On top of a servo motor's housing, three power cores come up through a window. This part covers them, the earth screw and the start of the power lead. Datum: the window's centre on the flat top face; x across, z rearward, y up.
- Window 20 x 8 with a bush rim round it. Earth lug and screw at x = -10.6, z = -16.
- M3 threads at (12, -15.9) and (-12, -6.9) in x and z. Each screw gets a sealing washer of soft aluminium, 3.1 x 6 x 1, under its head.
- A gasket 2 thick on the face, to be squeezed to 1.55.
- Four cores of 1.75 must bend from window and lug into a rubber grommet at x = 17, y = 6, z = -4.4. Its neck is 8.4 wide with a round top, between flanges 2 apart.
- Room: 30 high; the housing ends at z = 9.6.
- IP55, up to 120 °C, knocks in handling.
- 10,000 a year.

The hood has to survive knocks and make a tight lid, so it is die-cast in A380 with walls about 2 mm thick. It is 34 wide, 33 long and reaches 17 above the housing, which gives the cores height to turn over into the grommet.

A foot beside each screw stands 1.55 below the rim and lands on the housing. The screws clamp metal to metal there, and the gasket gets its 0.45 squeeze whatever the torque. Two more feet, in opposite corners, stand inside the gasket and place it.

The two screws sit diagonally. The one on the grommet's side stands forward of the lead, so its boss leaves the cores' way free. Open notches take the heads down to seats 7.5 above the housing. Both holes lead inside the gasket, so the lid is tight only with the sealing washers under the heads.

A small arch in the side wall makes room for the grommet's flange. The notch under it opens at the rim, so the hood simply drops over the ready-fitted lead. Only the two screw holes need drilling.

CAD program (FreeCAD, mm):

```python
"""Hood, drawn from the motor's shaft axis and mounting face: the brief's datum lies at (0, 40, 109.9), with x, y and z the same way."""

from math import copysign, cos, radians, sin, tan
import FreeCAD as App
import Part
from FreeCAD import Vector

HALF = 40
HOUSING_Z1 = 119.5
GASKET_W = 3
GASKET_GAP = 1.55
DRAFT_IN = 2.5
CAST_R, ROOT_R = 1, 0.6
CLEAR = {2: 2.4, 3: 3.4, 4: 4.5, 6: 6.6}
COVER_WALL = 2
HOOD_W, HOOD_TOP_W = 34, 23
HOOD_Y0, HOOD_SHOULDER_Y, HOOD_Y1 = HALF + GASKET_GAP, 47, 57
HOOD_Z0, HOOD_Z1 = 84, 117
HOOD_TOP_Z0, HOOD_TOP_Z1 = 86.5, 111.5
HOOD_WALL = 2
HOOD_SCREW_X, HOOD_SEAT_Y, HOOD_NOTCH_W = 12, 47.5, 7.9
HOOD_SCREWS = [(HOOD_SCREW_X, 94), (-HOOD_SCREW_X, 103)]  # the one at +x, on the grommet's side, stands forward of the power lead
HOOD_FOOT_X, HOOD_FOOT_W, HOOD_FOOT_L = 9, 2.3, 3.6  # a foot beside each screw lands on the housing and sets the gasket's squeeze
HOOD_PEG_W = 2.4  # two more feet stand in opposite corners of the gasket and place it
GROMMET_R = 4.2
GROMMET_FLAT = 4.4
GROMMET_SQUEEZE = 0.2
GROMMET_DRAFT = 3
POWER_EXIT = Vector(HOOD_W / 2 - 0.15, HOOD_Y0 + GROMMET_FLAT, 105.5)
DORMER_R = 7.4


def polar(r, angle):
    return r * cos(radians(angle)), r * sin(radians(angle))


def lean(height, angle):
    return height * tan(radians(angle))


def line(a, b):
    return Part.LineSegment(a, b).toShape()


def outline(points, radii):
    """A closed wire through the points, each corner rounded to its radius."""
    starts, ends, arcs = [], [], []
    count = len(points)
    for i, (p, r) in enumerate(zip(points, radii)):
        if not r:
            starts.append(p)
            ends.append(p)
            arcs.append(None)
            continue
        a = (points[i - 1] - p).normalize()
        b = (points[(i + 1) % count] - p).normalize()
        half = a.getAngle(b) / 2
        start, end = p + a * (r / tan(half)), p + b * (r / tan(half))
        middle = p + (a + b).normalize() * (r / sin(half) - r)
        starts.append(start)
        ends.append(end)
        arcs.append(Part.Arc(start, middle, end).toShape())
    edges = []
    for i in range(count):
        if arcs[i]:
            edges.append(arcs[i])
        edges.append(line(ends[i], starts[(i + 1) % count]))
    return Part.Wire(edges)


def arch(x_level, radius, drop, angle=0):
    """A half circle about the power lead's axis, with legs that run down by drop and spread at that angle."""
    def at(u, v):
        return Vector(x_level, POWER_EXIT.y + v, POWER_EXIT.z + u)

    x, y = polar(radius, angle)
    foot = x + lean(y + drop, angle)
    return Part.Face(Part.Wire([
        Part.Arc(at(x, y), at(0, radius), at(-x, y)).toShape(),
        line(at(-x, y), at(-foot, -drop)),
        line(at(-foot, -drop), at(foot, -drop)),
        line(at(foot, -drop), at(x, y)),
    ]))


def post(x, z, width, length, r, y, draft):
    """A rounded rectangle at the hood's rim, drawn out to the level y and narrowed by the draft."""
    wires = []
    for level, inset in ((HOOD_Y0, 0), (y, lean(abs(y - HOOD_Y0), draft))):
        dx, dz = width / 2 - inset, length / 2 - inset
        corners = [Vector(x + i * dx, level, z + j * dz) for i, j in ((-1, -1), (1, -1), (1, 1), (-1, 1))]
        wires.append(outline(corners, [r - inset] * 4))
    return Part.makeLoft(wires, True, True)


def hood_block(inset):
    """The hood's outside, or with an inset the room under it."""
    skirt, top = lean(HOOD_SHOULDER_Y - HOOD_Y0, DRAFT_IN), HOOD_Y1 - inset
    x0, x1, shoulder = HOOD_W / 2 - inset, HOOD_TOP_W / 2 - inset / 2, HOOD_SHOULDER_Y - inset / 4
    side = [(HOOD_Y0, HOOD_Z0 + inset), (shoulder, HOOD_Z0 + skirt + inset), (top - 0.6, HOOD_TOP_Z0 + inset), (top, HOOD_TOP_Z0 + 9),
            (top, HOOD_TOP_Z1 - inset / 2), (HOOD_Y0, HOOD_Z1 - 1.5 * inset)]
    side = outline([Vector(-HOOD_W, y, z) for y, z in side], [0, 0, CAST_R, CAST_R, CAST_R, 0])
    end = [(x0, HOOD_Y0), (x0 - skirt, shoulder), (x1, top + 0.01), (-x1, top + 0.01), (skirt - x0, shoulder), (-x0, HOOD_Y0)]
    end = outline([Vector(x, y, 0) for x, y in end], [0, CAST_R, CAST_R, CAST_R, CAST_R, 0])
    block = Part.Face(side).extrude(Vector(2 * HOOD_W, 0, 0))
    return block.common(Part.Face(end).extrude(Vector(0, 0, HOUSING_Z1))).removeSplitter()


def slot(xa, xb, y, z, r):
    """A level slot between two centres."""
    xa, xb = min(xa, xb), max(xa, xb)
    a0, a1 = Vector(xa, y, z - r), Vector(xa, y, z + r)
    b0, b1 = Vector(xb, y, z - r), Vector(xb, y, z + r)
    return Part.Wire([
        line(a0, b0),
        Part.Arc(b0, Vector(xb + r, y, z), b1).toShape(),
        line(b1, a1),
        Part.Arc(a1, Vector(xa - r, y, z), a0).toShape(),
    ])


def hood_notches(inset=0):
    """The notches for the screw heads, or with an inset the bosses under them."""
    bottom = HALF if inset else HOOD_SEAT_Y
    r = HOOD_NOTCH_W / 2 + inset
    r_bottom = r - lean(HOOD_Y1 - bottom, DRAFT_IN)
    notches = Part.makeCompound([
        Part.makeLoft([slot(x, x * 1.6, HOOD_Y1, z, r), slot(x, x * 1.6, bottom, z, r_bottom)], True, True)
        for x, z in HOOD_SCREWS
    ])
    return notches.makeFillet(CAST_R / 2, [e for e in notches.Edges if e.CenterOfMass.y < bottom + 0.01])


def dormer(inset):
    """The arch over the power lead's grommet, or with an inset the room under it"""
    block = arch(POWER_EXIT.x + 1, DORMER_R - inset, GROMMET_FLAT, DRAFT_IN).extrude(Vector(-HOOD_W / 3, 0, 0))
    x0 = HOOD_W / 2 - inset
    within = Part.makePolygon([
        Vector(0, HALF, 0),
        Vector(x0 + lean(HOOD_Y0 - HALF, DRAFT_IN), HALF, 0),
        Vector(x0 - lean(HOOD_Y1 - HOOD_Y0, DRAFT_IN), HOOD_Y1, 0),
        Vector(0, HOOD_Y1, 0),
        Vector(0, HALF, 0),
    ])
    return block.common(Part.Face(within).extrude(Vector(0, 0, HOUSING_Z1)))


GASKET_OPENING = (HOOD_W - 2 * GASKET_W - 0.1, HOOD_Z1 - HOOD_Z0 - 2 * GASKET_W - 0.1)
HOOD_PEGS = [(side * (GASKET_OPENING[0] - HOOD_PEG_W - 0.1) / 2, (HOOD_Z0 + HOOD_Z1 + side * (GASKET_OPENING[1] - HOOD_PEG_W - 0.1)) / 2) for side in (1, -1)]


def hood_shell():
    shell = hood_block(0).fuse(dormer(0)).removeSplitter()
    return shell.cut(hood_notches()).removeSplitter()


def hood_room():
    block, bosses = hood_block(HOOD_WALL), hood_notches(1.5)
    room = block.cut(bosses).removeSplitter()
    # The roots where the bosses meet the walls and the ceiling
    skins = [Part.makeCompound(s.Shells) for s in (block, bosses)]
    roots = []
    for e in room.Edges:
        p = e.valueAt((e.FirstParameter + e.LastParameter) / 2)
        if p.y > HOOD_Y0 + 0.1 and HOOD_SCREWS[0][1] <= p.z <= HOOD_Z1:
            if all(skin.distToShape(Part.Vertex(p))[0] < 1e-3 for skin in skins):
                roots.append(e)
    room = room.makeFillet(ROOT_R, roots)
    room = room.fuse(dormer(HOOD_WALL)).removeSplitter()
    # A corner post carries each peg
    posts = [post(x + copysign(2, x), z + copysign(2, x), HOOD_PEG_W + 4.2, HOOD_PEG_W + 4.2, CAST_R, HOOD_Y1, -DRAFT_IN) for x, z in HOOD_PEGS]
    return room.cut(Part.makeCompound(posts)).removeSplitter()


def hood_notch():
    depth = COVER_WALL + 1
    return arch(POWER_EXIT.x - depth, GROMMET_R - GROMMET_SQUEEZE, GROMMET_FLAT, GROMMET_DRAFT).extrude(Vector(2 * depth, 0, 0))


def hood_casting():
    casting = hood_shell().cut(hood_room()).cut(hood_notch()).removeSplitter()
    feet = [post(copysign(HOOD_FOOT_X, x), z, HOOD_FOOT_W, HOOD_FOOT_L, ROOT_R, HALF, DRAFT_IN) for x, z in HOOD_SCREWS]
    feet += [post(x, z, HOOD_PEG_W, HOOD_PEG_W, CAST_R, HALF, DRAFT_IN) for x, z in HOOD_PEGS]
    return casting.multiFuse(feet).removeSplitter()


hood = hood_casting()
for x, z in HOOD_SCREWS:
    hood = hood.cut(Part.makeCylinder(CLEAR[3] / 2, HOOD_Y1 - HALF, Vector(x, HALF, z), Vector(0, 1, 0)))

result = hood.removeSplitter()
Part.show(result)
```
